Between a robot's last joint and its tool head sits this piece. It centres the head, sets its angle and seals the light ring below. Depths are from the joint's seam, downward; angles are seen from above.

- Joint output: spigot Ø69.98, 9 deep, with eight M3 threads in its end on Ø64. A 4 mm pin at 11.25°, 4.5 deep, stands 2 proud of it. The threads lie at 22.5° and every 45°.
- Tool head: neck Ø70.96, its top at 12.5. M3 screws come up through it into the output.
- Light ring: Ø77 outside, its top at 14.2. A 1.5 mm O-ring inside it, Ø71 to Ø74, needs a flat face at 14.
- Wires and a plug pass through the middle.
- A cable strap, 12 wide, grips the top 2.5 mm of the outside and reaches 9.5 mm above the seam; the joint above is Ø80, with its own zero mark at 180°.
- Torque 30 N m; splashes.
- The zero position must be readable outside. 1,500 a year.

All its working faces are round, so it is turned from 6061 tube, which saves boring out the middle, and then drilled and milled for the pin.

The upper side is a Ø70 bore, 9 deep, that fits over the spigot. The lower has a Ø71 recess, 1.5 deep, for the tool head's neck. Between them is a 3.5 mm floor, which the eight long screws clamp between head and output. Each carries 30 N m / (8 × 32 mm) = 117 N, little enough for friction under an M3.

The floor has a Ø48 opening for wires and plug. The flat underside at 14 mm is the O-ring's sealing face. The bore above has no seal, and the keyway opens at the seam, so flange sealant goes on the spigot to keep splashes out.

The outside is Ø81. A keyway for the pin cuts to 38.8 mm from the axis, so 1.7 mm of wall covers it and no slot shows. A small groove at the top edge, at 180°, is the zero mark. A strap placed as in the brief would hide the joint's mark and all but 0.5 mm of this one, so its designer is asked for a strap 10 mm wide that sits from 3 to 13 mm deep. There it lies on plain wall, between this mark and the bottom chamfer, and leaves both marks free.

The pin sets this ring's angle, and a dowel sets the tool head's. With screws alone, which have 0.2 mm of play at 32 mm, the head could sit 0.36° off either way, and would fit in eight places. So the floor has a reamed 3.02 mm hole on Ø64 at 31.5°, for a 3 × 8 dowel pressed 5 deep into the neck. The head then fits in one place. The neck's play of 0.02 mm either way and the dowel's of 0.01 mm leave it 0.03 mm at 32 mm, or 0.05°. The tool head's designer is asked for the neck's hole, reamed to 3 mm and 5 deep at the same spot.

The part in build123d (millimetres):

```python
"""Head base."""

from dataclasses import dataclass
from math import cos, dist, radians, sin, tan
from build123d import *

WRIST_OFFSET = 102
PITCH = {2: 0.4, 2.5: 0.45, 3: 0.5, 4: 0.7, 5: 0.8, 6: 1, 10: 1, 12: 1}
CLEAR = {2: 2.4, 2.5: 2.9, 3: 3.4, 4: 4.5, 5: 5.5, 6: 6.6}
HEAD_BORE = {2: 4.2, 2.5: 5, 3: 6, 4: 7.5, 6: 10.5}
DRILL_POINT = 140
LEAD_IN = 0.4
CLOSE = 0.02
WALL = 5
PILOT = 2
PORT_DEPTH = 9
SPIGOT_WALL = 6
DOWEL_D = 4
DOWEL_PROUD = 2
KEYWAY_DEPTH = 7
KEYWAY_W = DOWEL_D + CLOSE
BAND_T = 1
FLANGE_TOP = 5
LEDGE_T = 5
SEAL_SECTION = 3.5
TUBE_TOP = 17.5
INNER_BEARING = (12, 18, 4)
FRONT_BEARING = (20, 27, 4)
SHAFT_NOSE_GAP = 0.2  # the rotor shaft seats on its collar, and its nose stands off the 6701's outer ring
WINDING = 3
PLATE_T = 4
RING_LIP = 0.8
POST_H = 20
SPACER_H = 3
BOARD_T = 1.6
CAP_FLANGE = 1.5
RIM_T = 2
MARK_D, MARK_L, MARK_DEPTH = 2, 3, 0.5  # zero marks on both sides of a seam; they meet at mid travel


@dataclass(frozen=True)
class Module:
    """One joint size. Z runs from the output seam to the cap, X along the branch."""

    name: str
    d: float
    length: float
    branch_z: float
    branch_x: float
    rim_screws: int
    port_screws: int
    ratio: int
    gear_bolts: int
    rollers: float  # pitch circle of the crossed rollers
    race_t: float
    hub_d: float  # flexspline's hub
    hub_bore: float
    hub_t: float
    hub_foot: float
    clamp_t: float  # clamp ring, where the screws' heads are wider than the hub
    bolt: float  # flexspline screws
    hub_bolts: int
    hub_circle: float
    hub_bolt_l: float
    cup_d: float
    cup_l: float
    teeth_w: float
    cam_d: float  # bore of the wave generator's flexible bearing
    cam_recess: float
    cam_bolt: float
    cam_circle: float
    deck: float  # the circular spline's face for the motor
    gear_bolt_l: float
    iron: float  # underside of the stator's stack
    stator_d: float
    rotor_d: float
    stack: float
    motor_bolt_l: float
    brake_d: float

    bore = property(lambda s: s.d - 2 * WALL)
    branch_d = property(lambda s: s.d - 1)
    band_seat = property(lambda s: s.d - 2 * BAND_T)
    spigot = property(lambda s: s.bore - CLOSE)
    spigot_bore = property(lambda s: s.bore - 2 * SPIGOT_WALL)
    hub_top = property(lambda s: s.hub_foot + s.hub_t)
    hub_seat = property(lambda s: s.hub_top + s.clamp_t)
    flange_floor = property(lambda s: s.hub_seat - s.hub_bolt_l)
    land = property(lambda s: s.bore - 2)
    seal_d = property(lambda s: s.land + 2 * SEAL_SECTION)
    ledge = property(lambda s: FLANGE_TOP + 1)
    ledge_top = property(lambda s: s.ledge + LEDGE_T)
    race_top = property(lambda s: s.ledge_top + s.race_t)
    gear_circle = property(lambda s: s.bore - 8)
    register = property(lambda s: s.bore - 20)
    cam_top = property(lambda s: s.hub_foot + s.cup_l)
    teeth = property(lambda s: s.cam_top - s.teeth_w)
    cam_face = property(lambda s: s.cam_top - s.cam_recess)
    collar = property(lambda s: s.cam_circle + 2 * s.cam_bolt)
    nose = property(lambda s: s.cam_face - PILOT + SHAFT_NOSE_GAP)
    inner_bearing = property(lambda s: s.cam_face - PILOT - INNER_BEARING[2])
    boss_top = property(lambda s: s.iron - 1)
    front_bearing = property(lambda s: s.boss_top - FRONT_BEARING[2])
    floor = property(lambda s: s.iron - WINDING - 0.5)
    rear_bearing = property(lambda s: s.iron + s.stack + 2)
    plate = property(lambda s: s.rear_bearing + 3)
    plate_seat = property(lambda s: s.stator_d + 1)
    plate_top = property(lambda s: s.plate + PLATE_T)
    bush = property(lambda s: s.plate_top + TUBE_TOP + RING_LIP)
    board = property(lambda s: s.plate_top + POST_H)
    heat_plate = property(lambda s: s.board + BOARD_T + SPACER_H)
    rim = property(lambda s: s.length - RIM_T - CAP_FLANGE)
    port = property(lambda s: Pos(s.branch_x, 0, s.branch_z) * Rot(0, 90, 0))


SMALL = Module("Small", d=80, length=97, branch_z=52, branch_x=WRIST_OFFSET - 52, rim_screws=3, port_screws=8, ratio=100, gear_bolts=8, rollers=52, race_t=8,
               hub_d=27.2, hub_bore=15, hub_t=2, hub_foot=14, clamp_t=0, bolt=3, hub_bolts=10, hub_circle=21, hub_bolt_l=16,
               cup_d=43, cup_l=12.5, teeth_w=5, cam_d=30.3, cam_recess=0, cam_bolt=2, cam_circle=24,
               deck=25.5, gear_bolt_l=16, iron=38, stator_d=50, rotor_d=29, stack=8, motor_bolt_l=35, brake_d=40)
HEAD_D = 81
HEAD_BOTTOM = -14
NECK_D = 71
NECK_TOP = -12.5
NOSE_CIRCLE = 64
HEAD_THROAT = 48
HEAD_DOWEL, HEAD_DOWEL_ANGLE = 3, 31.5  # pressed into the tool head's neck; sets the head's angle
FLIP = Rot(180, 0, 0)


def polar(r, angle):
    return (r * cos(radians(angle)), r * sin(radians(angle)))


def circle_of(d, count, start=0):
    return [polar(d / 2, start + 360 * k / count) for k in range(count)]


def corners(profile):
    """(radius, z) of a section given as (diameter, z) or (diameter, z, chamfer)."""
    points, out = [(p[0] / 2, p[1]) for p in profile], []
    for k, here in enumerate(points):
        if len(profile[k]) == 2:
            out.append(here)
            continue
        for other in (points[k - 1], points[(k + 1) % len(points)]):
            out.append(tuple(a + (b - a) * profile[k][2] / dist(here, other) for a, b in zip(here, other)))
    return out


def ring(bore, d, z0, z1, edge=0):
    broken = (edge,) if edge else ()
    return [(bore, z0), (d, z0, *broken), (d, z1, *broken), (bore, z1)]


def round_body(profile):
    with BuildPart() as body:
        with BuildSketch(Plane.XZ):
            Polygon(*corners(profile), align=None)
        revolve(axis=Axis.Z)
    return body.part


def turned(profile, mode=Mode.ADD, at=Pos()):
    add(at * round_body(profile), mode=mode)


@dataclass
class Holes:
    """Like holes at (x, y), entered at z; way is -1 downward, 1 upward."""

    at: list
    z: float
    way: int
    d: float
    depth: float
    through: bool = True
    tap: bool = False
    ream: bool = False
    head: tuple = ()  # counterbore: diameter, depth
    sink: float = 0  # countersink diameter

    core = property(lambda h: h.d - PITCH[h.d] if h.tap else round(h.d - 0.2, 1) if h.ream else h.d)
    drilled = property(lambda h: h.depth if h.through else h.depth + (3 * PITCH[h.d] if h.tap else 0.8 if h.ream else 0))

    def section(self):
        mouth = [(self.head[0], 0), self.head, (self.d, self.head[1])] if self.head else [(self.d, 0)]
        if self.sink:
            mouth = [(self.sink, 0), (self.d, (self.sink - self.d) / 2)]
        end = [(self.core, self.depth), (self.core, self.drilled)] if self.drilled > self.depth else []
        point = 0 if self.through else self.core / 2 / tan(radians(DRILL_POINT / 2))
        return [(d, self.z + self.way * deep) for d, deep in [(0, 0), *mouth, (self.d, self.depth), *end, (0, self.drilled + point)]]

    def seats(self, frame=Pos()):
        """Where the screws' heads bear."""
        z = self.z + self.way * (self.head[1] if self.head else 0)
        return [frame * Pos(x, y, z) * (FLIP if self.way > 0 else Pos()) for x, y in self.at]


def drill(*patterns, frames=(Pos(),)):
    for holes in patterns:
        bit = round_body(holes.section())
        with Locations(*[frame * Pos(x, y) for frame in frames for x, y in holes.at]):
            add(bit, mode=Mode.SUBTRACT)


def for_screws(at, z, way, size, depth, head=0):
    return Holes(at, z, way, CLEAR[size], depth, head=(HEAD_BORE[size], head) if head else ())


def keyway(reach, z0, z1, frame=Pos(), width=KEYWAY_W):
    with BuildSketch(Plane(frame).offset(z0)) as slot:
        SlotCenterPoint((reach - 3, 0), (reach, 0), width)
    extrude(slot.sketch, amount=z1 - z0, mode=Mode.SUBTRACT)


def mark_at(d):
    """Centre of the cutter that leaves a zero mark on the -X side of a barrel."""
    return MARK_DEPTH - (d + MARK_D) / 2


def zero_mark(d, z0, z1):
    turned(ring(0, MARK_D, z0, z1), Mode.SUBTRACT, Pos(mark_at(d), 0) * Rot(0, 0, 180))


HEAD_PORT, HEAD_KEYWAY = Rot(0, 0, 90 / SMALL.port_screws), SMALL.bore / 2 + DOWEL_PROUD - 0.2
NOSE_BOLTS = circle_of(NOSE_CIRCLE, 8, 22.5)
HEAD_HOLES = for_screws(NOSE_BOLTS, -PORT_DEPTH, -1, 3, -PORT_DEPTH - NECK_TOP)
HEAD_DOWEL_HOLE = Holes([polar(NOSE_CIRCLE / 2, HEAD_DOWEL_ANGLE)], -PORT_DEPTH, -1, HEAD_DOWEL + CLOSE, -PORT_DEPTH - NECK_TOP, ream=True)


def head_base_profile():
    return [(HEAD_THROAT, NECK_TOP, 1), (NECK_D, NECK_TOP), (NECK_D, HEAD_BOTTOM, LEAD_IN), (HEAD_D, HEAD_BOTTOM, 1), (HEAD_D, 0, LEAD_IN),
            (SMALL.bore, 0, LEAD_IN), (SMALL.bore, -PORT_DEPTH), (HEAD_THROAT, -PORT_DEPTH, 1)]


def point(frame, x=0, y=0, z=0):
    return [round(v, 3) for v in (frame * Pos(x, y, z)).position]


with BuildPart() as base:
    turned(head_base_profile())
    keyway(HEAD_KEYWAY, -KEYWAY_DEPTH, 1, HEAD_PORT)
    zero_mark(HEAD_D, -MARK_L, 1)
    drill(HEAD_HOLES, HEAD_DOWEL_HOLE)

result = base.part
```
